A solenoid that kicks a golf ball needs a former for 700 turns of wire, 0.5 mm over the enamel and pulsed at 200 V, which also guides its 11 mm plunger. From the front face of the rear block as datum, that block has a 14.3 mm bore reaching 2 mm back, and the front block begins at 48.5 mm with a 14.3 mm bore 7 mm deep; a 3 mm key enters from below at 52.75 mm to reach the plunger, and another coil leaves a radius of 14 mm free underneath. When the plunger hits its end stop, the rear block can press on the former with about 2 kN for an instant; eight are needed a year.

Metal would act as a shorted turn round the pulsed coil, so I turn the bobbin from phenolic laminate. It insulates, stands the coil's heat and makes a plain bearing for the plunger.

The bore is 11.2 mm, 0.1 mm of play a side. The tube is 14.3 mm outside, so its wall is 1.55 mm and its section 62 mm². If all 2 kN went through it, that would be 32 MPa in compression.

Spigots of 14.26 mm enter both blocks, and 18 mm shoulders meet their faces. The 27 mm flanges are 1.5 mm thick and leave 40.5 mm for the winding. That takes 81 turns a layer, so 700 turns need nine layers or 4.5 mm, in a space 6.35 mm deep. That is enough for winding by hand and for tape.

A 3.1 mm hole through the lower wall lets the key in.

The model, in build123d:

```python
"""Kick bobbin. Its bore guides the plunger. Origin: the shoulder that meets the rear block (GUIDE); z points to the front block (SUPPORT) and y is up."""

from build123d import *

LEAD_IN = 0.3
KICK_STROKE = 27
GUIDE_X = -48
GUIDE_T = 12.5
STOP_T = 2
KICK_CUSHION = (17, 13, 7)
SUPPORT_X = 13
SUPPORT_T = 8.5
RETURN_SEAT = 1.5
BOBBIN_BORE, BOBBIN_D, BOBBIN_NECK_D, BOBBIN_NECK, BOBBIN_FLANGE = 11.2, 14.3, 18, 2.5, 1.5
COIL_D = 27
TAIL_X, TAIL_FLANGE, TAIL_NECK, TAIL_COLLAR, TAIL_SHANK = -83.5, 3.5, 5, 1.5, 2
KEY_W = 3.1
COIL_X = GUIDE_X + GUIDE_T
COIL_L = SUPPORT_X - COIL_X
KEY_X = SUPPORT_X + SUPPORT_T / 2
TAIL_L = TAIL_FLANGE + TAIL_NECK + TAIL_COLLAR + TAIL_SHANK
RETURN_X = SUPPORT_X + SUPPORT_T - RETURN_SEAT
STOP_X = TAIL_X + TAIL_L - TAIL_SHANK + KICK_STROKE
GUIDE_RECESS = STOP_X + STOP_T + KICK_CUSHION[2] - GUIDE_X
GUIDE_SEAT = GUIDE_T - GUIDE_RECESS
UP = (Align.CENTER, Align.CENTER, Align.MIN)


def outline(corners, arcs=None):
    """A face through corners (x, y) or (x, y, fillet); arcs gives the radius of the side that starts at a corner."""
    with BuildSketch() as sketch:
        with BuildLine():
            for k, (a, b) in enumerate(zip(corners, corners[1:] + corners[:1])):
                RadiusArc(a[:2], b[:2], arcs[k]) if arcs and k in arcs else Line(a[:2], b[:2])
        make_face()
        for x, y, radius in (c for c in corners if len(c) == 3):
            fillet(sketch.vertices().sort_by_distance((x, y, 0))[0], radius)
    face = sketch.face()
    return face if face.normal_at().Z > 0 else -face


def turned(profile, arcs=None):
    """The half section of a turned piece, from (diameter, z) corners."""
    return Plane.XZ * outline([(d / 2, z) for d, z in profile], arcs)


def facing(origin, direction, turn=0):
    """A place whose z axis points along direction; x lies level, then is turned about z."""
    way = Vector(direction)
    level = Vector(0, 0, 1).cross(way) if abs(way.Z) < 0.9 else Vector(1, 0, 0)
    return Plane(origin, level, way).location * Rot(0, 0, turn)


def bobbin_profile():
    spigot, c, rear, front = BOBBIN_D - 0.04, LEAD_IN, -GUIDE_SEAT, RETURN_X - COIL_X
    left = [(spigot, 0), (BOBBIN_NECK_D, 0), (BOBBIN_NECK_D, BOBBIN_NECK), (COIL_D, BOBBIN_NECK), (COIL_D, BOBBIN_NECK + BOBBIN_FLANGE), (BOBBIN_D, BOBBIN_NECK + BOBBIN_FLANGE)]
    return [(spigot - 2 * c, rear), (spigot, rear + c), *left, *[(d, COIL_L - z) for d, z in left[::-1]], (spigot, front - c), (spigot - 2 * c, front)]


profile = bobbin_profile()
section = turned([(BOBBIN_BORE, profile[0][1]), *profile, (BOBBIN_BORE, profile[-1][1])])
with BuildPart() as bobbin:
    revolve(section, Axis.Z)
    with Locations(facing((0, 0, KEY_X - COIL_X), (0, -1, 0))):
        Cylinder(KEY_W / 2, BOBBIN_D, align=UP, mode=Mode.SUBTRACT)

result = bobbin.part
```
